Behind the plow of an indoor pushing robot stands an upright board that stops opponents from riding over onto the deck. It is glued on a deck 194 mm wide and 10 mm thick, beside which 10 mm thick uprights end flush; the deck has three screw holes 5 mm behind the board's front face, at the middle and 75 mm to each side; a wooden strip 204 mm long lies against the foot of its front face, up to 22 mm high, and is to be glued to board and deck and fixed through the board at 30 mm each side of the middle, 7 mm up. The plow may slide up against its front face 24 mm above the deck. It may rise no more than 120 mm above the deck and must take 60 N rearward at its top edge; one is made a year.

A knock at the top edge bends the board back above the strip at its foot, so height costs strength there. At 90 mm high the lever above the glued strip is 68 mm, and 60 N gives 4080 N mm. Across 220 mm of 10 mm plywood that is 1.1 MPa, which leaves plenty in hand.

I rout it from plywood and paint it, but leave the wood bare where it is glued. Twelve 10 mm holes run in a row 72 mm up. They leave 100 mm of wood across the width, but with a lever of only 18 mm the stress there is 0.65 MPa.

The lower edge has three pilot holes, 17 mm deep, for screws that come up through the deck. The two holes for the strip are countersunk from the rear, because their screws run forward into it. Those countersinks also settle which side lies up on the router.

The model, in CadQuery:

```python
"""Shield. It lies on its front face, with its foot along y = 0 and its rear face up."""

import cadquery as cq

LEFT, RIGHT = -1, 1
SIDES = (LEFT, RIGHT)
PLY = 10
SCREW_D = 3
CLEAR_D = 3.2
PILOT_D = 2.1
SINK_D = 2 * SCREW_D
FRAME_SCREW_L = 25
PILOT_DEPTH = FRAME_SCREW_L - PLY + 2
ROW_HOLE_D = 10
SHIELD_HALF = 110
SHIELD_H = 90
SHIELD_ROW_Z, SHIELD_ROW_PITCH, SHIELD_ROW_COUNT = 72, 16, 12
SHIELD_SCREWS_Y = (-75, 0, 75)  # from under the deck
CLEAT_SCREW_Y, CLEAT_SCREW_Z = 30, 7


def row(pitch, count):
    return [(k - (count - 1) / 2) * pitch for k in range(count)]


SHIELD_HOLES = [(y, SHIELD_ROW_Z) for y in row(SHIELD_ROW_PITCH, SHIELD_ROW_COUNT)]
SHIELD_CLEAT_SCREWS = [(side * CLEAT_SCREW_Y, CLEAT_SCREW_Z) for side in SIDES]

result = (
    cq.Workplane("XY")
    .box(2 * SHIELD_HALF, SHIELD_H, PLY, centered=(True, False, False))
    .faces(">Z")
    .workplane(origin=(0, 0, PLY))
    .pushPoints(SHIELD_HOLES)
    .hole(ROW_HOLE_D)
    .pushPoints(SHIELD_CLEAT_SCREWS)
    .cskHole(CLEAR_D, SINK_D, 90, PLY)
    .copyWorkplane(cq.Workplane("XZ", origin=(0, 0, PLY / 2)))
    .pushPoints([(y, 0) for y in SHIELD_SCREWS_Y])
    .hole(PILOT_D, PILOT_DEPTH)
)
```
